The front half of the plug that feeds a camera lift on a sewer crawler. Datum: the end face of the socket that it mates with, z away from the socket.

- Socket: 18 mm bore, free to z = −7.8. Two 2 mm pins at 13 mm radius, 0 and 160 degrees, stand 5.2 mm out of its face.
- Coupling ring: bore 30.3 mm, presses towards the socket at z = 2.5, ends at z = 5. Its thread leaves 35 mm free inside.
- Plug body behind: flat face at z = 5.5 with a 14 mm bore, an O-ring round that bore, and M2 threads at 12 mm radius at 60, 200 and 280 degrees.
- Contact insert: 12 mm diameter, 5 mm long, with a 2 mm lug at 5.5 mm radius, at 0 degrees. The mating insert's nose enters 2.9 mm.
- Water at 10 m, 25 N on the spigot.
- 150 a year.

Everything sits on one axis, so this is a lathe part in stainless 303 with a few drilled holes.

An 18 mm spigot reaches 7.5 mm into the socket and has a groove for a 15 × 1.5 O-ring. Inside it a 12 mm pocket holds the insert 3.2 mm back from the tip, which leaves room for the mating nose and shields the contacts. Under the O-ring groove the wall is 1.8 mm, and 1.3 mm at the lug's keyway.

The ring presses on a flange 34 mm across and 2.5 mm thick. Behind it a 30 mm neck fills the ring's bore, and a short 14 mm pilot centres the plug body.

Three M2 screws come in from the socket side. Their heads sink 2.3 mm, so the flange seats flat, and the coupled socket covers them. Their uneven angles let the body go on one way only. The 2.2 mm holes for the key pins run right through; they lie outside the rear O-ring, so they let no water in.

The part in build123d (millimetres):

```python
"""Plug stem. The brief's datum, the socket's end face, lies at z = 12 (SOCKET_L) here; z runs the same way."""

import math
from build123d import *

CLEAR = {1.6: 1.8, 2: 2.2, 2.5: 2.7, 3: 3.2, 4: 4.5, 5: 5.5, 6: 6.6}
CAP_HEAD = {1.6: (3, 1.5), 2: (3.8, 1.5), 2.5: (4.5, 2), 3: (5.5, 2.5), 4: (7, 3), 5: (8.5, 4), 6: (10, 5)}  # ISO 4762: head, key
POINT = math.tan(math.radians(20))  # of a 140 degree drill
LEAD = 0.4  # lead-in chamfers
SOCKET_L = 12
SPIGOT_D = 18
SPIGOT_GROOVE = (1.6, 3.6)
INSERT_D = 12
SOCKET_CIRCLE = 13  # radius of the socket's key pins
KEY_PIN = (2, 10)
KEY_OUT = 5.2
CAMERA_KEYS = (0, 160)
INSERT_L = 5
INSERT_NOSE = 3.2
WIRE_WAY = 10.5
KEYWAY_R = 5.5
KEYWAY_D = 2
MATE = 4.5
SHOULDER = 14.5
NECK_D = 30
PLUG_SEAT = MATE + INSERT_NOSE + INSERT_L
PLUG_FROM = 17.5
STEM_PILOT = 14
STEM_END = 19.5
STEM_SEAT = 2.3
STEM_SCREWS = [(12 * math.cos(math.radians(a)), 12 * math.sin(math.radians(a))) for a in (60, 200, 280)]  # uneven, so that the plug body goes on one way only
DOWN = (0, 0, -1)


def facing(at, way, x_dir=None):
    """A place at a point, its z along way."""
    return Location(Plane(at, x_dir, way) if x_dir else Plane(at, z_dir=way))


def polar(r, angle, centre=(0, 0)):
    return centre[0] + r * math.cos(math.radians(angle)), centre[1] + r * math.sin(math.radians(angle))


def outline(*points, plane=Plane.XZ):
    """A face through points (u, v); a third number rounds that corner."""
    with BuildSketch(plane) as sketch:
        with BuildLine():
            Polyline(*[p[:2] for p in points], close=True)
        make_face()
        for u, v, radius in (p for p in points if len(p) > 2):
            fillet(sketch.sketch_local.vertices().sort_by_distance((u, v, 0))[0], radius)
    return sketch.sketch


def bore(places, *steps):
    """Cuts a round hole at each place: steps are (diameter, depth) from the mouth inward."""
    points = [(0, 0), *[(d / 2, -depth) for d, depth in steps]]
    points += [(0, points[-1][1])] * (points[-1][0] > 0)
    cutter = Solid.revolve(outline(*points).face(), 360, Axis.Z)
    with Locations(*places):
        add(cutter, mode=Mode.SUBTRACT)


def drill(places, d, depth, pointed=False):
    bore(places, (d, 0), (d, depth), *[(0, depth + POINT * d / 2)] * pointed)


def counterbore(places, m, sunk, depth):
    wide = math.ceil(2 * CAP_HEAD[m][0] + 0.7) / 2
    bore(places, (wide, 0), (wide, sunk), (CLEAR[m], sunk), (CLEAR[m], depth))


def spigot(tip):
    """From the tip of an 18 mm spigot to past its groove for a 15 x 1.5 O-ring."""
    r, root, (a, b) = SPIGOT_D / 2 - 0.02, SPIGOT_D / 2 - 1.2, SPIGOT_GROOVE
    return [(r - 0.5, tip), (r, tip + 0.8), (r, tip + a), (root, tip + a), (root, tip + b), (r, tip + b)]


def plug_end():
    """The end towards the socket: the insert's seat, spigot, the flange that the ring draws in, and the start of the neck."""
    return [(WIRE_WAY / 2, PLUG_SEAT), (INSERT_D / 2, PLUG_SEAT), (INSERT_D / 2, MATE + LEAD), (INSERT_D / 2 + LEAD, MATE), *spigot(MATE), (SPIGOT_D / 2 - 0.02, SOCKET_L),
            (17 - 0.3, SOCKET_L), (17, SOCKET_L + 0.3), (17, SHOULDER), (NECK_D / 2, SHOULDER)]


def keyway(low, high, side=1):
    """For the lug of a contact insert."""
    drill([Pos(side * KEYWAY_R, 0, high)], KEYWAY_D, high - low)


def plug_keys(angles):
    keyway(MATE, PLUG_SEAT)
    drill([facing((*polar(SOCKET_CIRCLE, a), SOCKET_L), DOWN) for a in angles], KEY_PIN[0] + 0.2, KEY_OUT + 0.5)


pilot = STEM_PILOT / 2 - 0.02
with BuildPart() as stem:
    revolve(outline(*plug_end(), (NECK_D / 2, PLUG_FROM - 0.3), (NECK_D / 2 - 0.3, PLUG_FROM), (pilot, PLUG_FROM), (pilot, STEM_END - LEAD), (pilot - LEAD, STEM_END), (WIRE_WAY / 2, STEM_END)), Axis.Z)
    plug_keys(CAMERA_KEYS)
    counterbore([facing((x, y, SOCKET_L), DOWN) for x, y in STEM_SCREWS], 2, STEM_SEAT, PLUG_FROM - SOCKET_L)

result = stem.part
```
